Takes the torque of a pool cleaner's gear motor to a toothed track and, on one side, to a brush drive. Stations are along its axis from the machine's middle, in mm.

- Motor shaft: 8 mm, ends at 161, with a 3 x 16 cross pin at 156.5. A seal carrier ends at 152.
- The chassis wall, 162.5 to 165.5, has a 17 mm hole round the shaft.
- Track: 173 to 193, a band 4 thick without cords, which bends about its middle; the pitch there is 7.73. Its cogs are 3 high, 3.6 wide at the foot and 1.8 at the tip. The rollers' pulleys have 26 teeth and turn at the same speed.
- Brush pinion: 10 teeth, module 1.5, shifted +0.4, on an axis 45 away, teeth from 193 to 201.6. It makes five turns to one of this part.
- Outer support: a 12 mm bush from 196.3 to 205.3.
- Torque 2.7 N m, peak 3.6. A blocked brush puts all of it on the pinion.
- Wet, sandy, unlubricated; 40,000 a year.

Five turns to one means 50 teeth on the gear, and its 75 mm pitch circle is larger than the track's pulley. So the gear also serves as the flange that keeps the track on, and one acetal moulding does both jobs.

The blocked brush sizes the gear: 3.6 N m / 37.5 mm = 96 N. On teeth 8 mm wide, with a form factor near 0.35, that is about 23 MPa. A rim some 3.5 mm thick backs them.

A 16 mm hub passes the chassis wall and ends 0.4 mm short of the seal carrier. A slot across its end takes the pin, so the pulley slides on from outside. At peak torque the pin presses with about 26 MPa. At the other end a 12 mm stub runs in the bush, which keeps the track's pull from hanging on the motor shaft alone.

Six pockets between ribs keep the track wheel's wall even, and the stub is hollow for the same reason.

The part in FreeCAD (millimetres):

```python
"""Drive pulley. Its flange is the gear that turns the brush's crank."""

import math
import FreeCAD as App
import Part
from FreeCAD import Vector

THIN = 2.5  # floor of the pockets
CORNER_R, ROOT_R = 1.4, 0.8  # inside corners between walls, and at the roots of ribs and teeth
TRACK_Y = 173
TRACK_W = 20
COG_H = 3
PULLEY_TEETH, PULLEY_R = 26, 30
FRAME_Y = 197.3
FRAME_RIM = 205.5
HUB_D, HUB_Y, STUB_D = 16, 152.4, 12
MODULE = 1.5
GEAR_TEETH = 50
SHIFT = 0.4
BACKLASH = 0.3
GEAR_W = 8
GEAR_RIM_R = 31.5
MOTOR_Y = 134
MOTOR_SHAFT = 27
SHAFT_D = 8
PIN_D, PIN_Y = 3, 156.5

ORIGIN, Z_AXIS = Vector(0, 0, 0), Vector(0, 0, 1)


def tan(degrees):
    return math.tan(math.radians(degrees))


def polar(r, degrees, about=(0, 0)):
    return about[0] + r * math.cos(math.radians(degrees)), about[1] + r * math.sin(math.radians(degrees))


def mirrored(half):
    """Corners with u >= 0, completed by their mirror image."""
    return [*half, *((-u, v) for u, v in half[::-1])]


def outline(corners, place, grow=0.0):
    """A closed wire through corners (u, v, radius), moved outward by grow if they run counter-clockwise; place turns u, v into a point."""
    points, count = [Vector(c[0], c[1], 0) for c in corners], len(corners)
    ways = [(points[(k + 1) % count] - points[k]).normalize() for k in range(count)]
    turns = [math.atan2(ways[k - 1].cross(ways[k]).z, ways[k - 1].dot(ways[k])) for k in range(count)]
    out = [Vector(w.y, -w.x, 0) for w in ways]
    points = [p + (out[k - 1] + out[k]) * (grow / (1 + math.cos(turns[k]))) for k, p in enumerate(points)]
    radii = [c[2] + grow * math.copysign(1, t) if len(c) > 2 and c[2] else 0 for c, t in zip(corners, turns)]
    backs = [r * math.tan(abs(t) / 2) for r, t in zip(radii, turns)]
    edges = []
    for k, p in enumerate(points):
        following = (k + 1) % count
        start, end = p - ways[k - 1] * backs[k], p + ways[k] * backs[k]
        if backs[k]:
            middle = p + (ways[k] - ways[k - 1]).normalize() * (backs[k] * math.tan(abs(turns[k]) / 4))
            edges.append(Part.Arc(place(start.x, start.y), place(middle.x, middle.y), place(end.x, end.y)).toShape())
        stop = points[following] - ways[k] * backs[following]
        edges.append(Part.makeLine(place(end.x, end.y), place(stop.x, stop.y)))
    return Part.Wire(edges)


def peg(d, start, end, draft):
    """A round boss or hole on the Z axis, d across at start, that narrows by the draft."""
    length = abs(end - start)
    return Part.makeCone(d / 2, d / 2 - length * tan(draft), length, Vector(0, 0, start), Vector(0, 0, end - start))


def revolved(corners, angle=360):
    """The half section (radius, z), revolved about Z."""
    return Part.Face(outline(corners, lambda r, z: Vector(r, 0, z))).revolve(ORIGIN, Z_AXIS, angle)


def edges_at(part, z, within):
    """The edges of a round piece that lie level at z, no further out than within."""
    return [edge for edge in part.Edges if all(abs(v.Z - z) < 0.001 and math.hypot(v.X, v.Y) < within for v in edge.Vertexes)]


def led_in(d, start, end, draft, lead=0.6):
    """A hole with a chamfer at its mouth."""
    return peg(d, start, end, draft).fuse(peg(d + 2 * lead, start, start + math.copysign(lead + 0.3, end - start), 45))


RIM_END, PULLEY_END = TRACK_Y + TRACK_W + 0.4, FRAME_Y - 1.3
GEAR_END = RIM_END + GEAR_W


def toothed(count, tip, depth, wide, narrow, tip_r=0, root_r=0):
    """Outline of a pulley or spline with a groove on +X: wide at the tips, narrow at the roots."""
    edge = math.sqrt(tip * tip - wide * wide / 4)
    groove = [(edge, -wide / 2, tip_r), (tip - depth, -narrow / 2, root_r), (tip - depth, narrow / 2, root_r), (edge, wide / 2, tip_r)]
    return [(*polar(t, 360 * k / count + 90, polar(r, 360 * k / count)), radius) for k in range(count) for r, t, radius in groove]


def pulley_rim(flange):
    """The teeth for the track, rounded into the flange that they stand on."""
    corners = toothed(PULLEY_TEETH, PULLEY_R, COG_H + 0.3, 4.4, 2.4, 0.6, 1)
    levels = [(RIM_END, 0), (TRACK_Y - 1, -(RIM_END - TRACK_Y + 1) * tan(0.5))]
    teeth = Part.makeLoft([outline(corners, lambda x, y, z=z: Vector(x, y, z), grow) for z, grow in levels], True, True)
    rim = teeth.fuse(flange)
    return rim.makeFillet(ROOT_R, edges_at(rim, RIM_END, PULLEY_R + 0.1))


def wheel_pockets(section, count, rib):
    """The rooms between a wheel's ribs, rounded in every corner; section is (radius, z, corner radius) and open at its top, rib the thickness at the root."""
    low, top = min(corner[1] for corner in section), max(corner[1] for corner in section)
    corners = [Vector(0, y, z) for y, z in mirrored([(rib / 2, low - 0.1), (rib / 2 - (top - low) * tan(0.55), top + 0.1)])]
    web = Part.Face(Part.makePolygon(corners + corners[:1])).extrude(Vector(PULLEY_R, 0, 0))
    room = revolved(section, 360 / count).cut([web, web.rotated(ORIGIN, Z_AXIS, 360 / count)])
    flanks = [face for face in room.Faces if isinstance(face.Surface, Part.Plane) and abs(face.normalAt(0, 0).z) < 0.5]
    room = room.makeFillet(ROOT_R, [edge for face in flanks for edge in face.Edges if edge.CenterOfMass.z < top - 0.1])
    return [room.rotated(ORIGIN, Z_AXIS, 360 * k / count) for k in range(count)]


def spur(teeth, shift, z, grow=0.0):
    """Involute outline of 20 degrees at height z, with a tooth on +X; grow moves it outward."""
    pitch, base = MODULE * teeth / 2, MODULE * teeth / 2 * math.cos(math.radians(20))
    tip, root = pitch + MODULE * (0.9 + shift), pitch - MODULE * (1.25 - shift)
    foot = root + 0.35 * MODULE  # where the round root begins
    middle = (foot + tip) / 2

    def unrolled(r):
        return math.sqrt(max(r * r / base / base - 1, 0)) - math.acos(min(base / r, 1))

    def half(r):
        return math.degrees((MODULE * (math.pi / 2 + 2 * shift * tan(20)) - BACKLASH / 2) / (2 * pitch) + unrolled(pitch) - unrolled(r) + grow / r)

    def at(r, side, k):
        return Vector(*polar(r + grow, 360 * k / teeth + side * half(r)), z)

    edges = []
    for k in range(teeth):
        edges += [
            Part.Arc(at(foot, -1, k), at(middle, -1, k), at(tip, -1, k)).toShape(),
            Part.makeLine(at(tip, -1, k), at(tip, 1, k)),
            Part.Arc(at(tip, 1, k), at(middle, 1, k), at(foot, 1, k)).toShape(),
            Part.Arc(at(foot, 1, k), at(root, 0, k + 0.5), at(foot, -1, k + 1)).toShape(),
        ]
    return Part.Wire(edges)


end, foot, stub = PULLEY_END, TRACK_Y - 1, STUB_D / 2 - 0.03
slot, floor = PIN_D / 2 + 0.05, foot + THIN
gear = Part.makeLoft([spur(GEAR_TEETH, -SHIFT, z, (z - GEAR_END) * tan(0.55)) for z in (RIM_END, GEAR_END)], True, True)
pocket = [(7.25, floor, CORNER_R), (24, floor, CORNER_R), (24.4, end + 1), (7, end + 1)]

pulley = pulley_rim(gear).fuse(peg(HUB_D + 0.2, foot, HUB_Y, 0.5))
pulley = pulley.makeFillet(CORNER_R, edges_at(pulley, foot, HUB_D))
pulley = pulley.cut(revolved([(0, end), (GEAR_RIM_R, end, CORNER_R), (GEAR_RIM_R + 0.1, GEAR_END), (0, GEAR_END)]))
pulley = pulley.fuse(revolved([(0, end), (stub, end), (stub - 0.09, FRAME_RIM), (stub - 0.6, FRAME_RIM + 0.6), (0, FRAME_RIM + 0.6)]))
pulley = pulley.cut(wheel_pockets(pocket, 6, 2.2))
pulley = pulley.cut(peg(8, FRAME_RIM + 1, MOTOR_Y + MOTOR_SHAFT + 3.5, 0.55))
bore = led_in(SHAFT_D + 0.25, HUB_Y, MOTOR_Y + MOTOR_SHAFT + 0.5, 0.52)
pulley = pulley.cut(bore.rotated(ORIGIN, Z_AXIS, 90))  # the seam of the bore falls in the slot

# slot for the drive pin
corners = [Vector(x, -HUB_D, z) for x, z in mirrored([(slot, PIN_Y + slot + 0.15), (slot + 0.05, HUB_Y + 0.7), (slot + 0.85, HUB_Y - 0.1)])]
pulley = pulley.cut(Part.Face(Part.makePolygon(corners + corners[:1])).extrude(Vector(0, 2 * HUB_D, 0)))

result = pulley
Part.show(result)
```
